The load backrest of a small forklift is a frame with a top bar and a cross rail. Between them go four uprights that keep crates from falling back toward the driver. Please choose the upright.

Top bar and cross rail are both 50.8 mm deep from front to back, and the clear height between them is 479 mm. The uprights stand 66 and 198 mm to either side of the middle. The driver looks through the frame, so keep them slim from his side.

Worst case: he drives the truck into a stuck load with its full pull of 2.4 kN, and one upright takes all of it at mid-height. That makes 1,200 pieces a year.

The push comes from the front and the view should stay open, and both ask for a flat bar set on edge. The bar is 50.8 x 9.5 mm in S235, so it hides only 9.5 mm of the view and matches the depth of the bars it meets.

Taken as simply supported, 2.4 kN in the middle of 479 mm gives 287 N m. On edge the bar has 4.1 cm³, so it sees 70 MPa. The same bar laid flat would have 0.77 cm³ and see 370 MPa, well past yield.

It is sawn square to 479 mm and welded at both ends. It has no holes, bends or machined faces, which suits the highest piece count in the frame. Any upright fits any of the four places, either way up.

CAD program (OpenSCAD, mm):

```openscad
// Backrest upright.

$fn = 96;

rise = 220;
fork_z = 55 + 2 * rise;
flat_w = 50.8;
flat_t = 9.525;
hoop_top = fork_z + 1070;
mid_rail_z = fork_z + 572;

upright_l = hoop_top - mid_rail_z - 2 * flat_t;

translate([-flat_t / 2, -flat_w / 2, 0])
    cube([flat_t, flat_w, upright_l]);
```
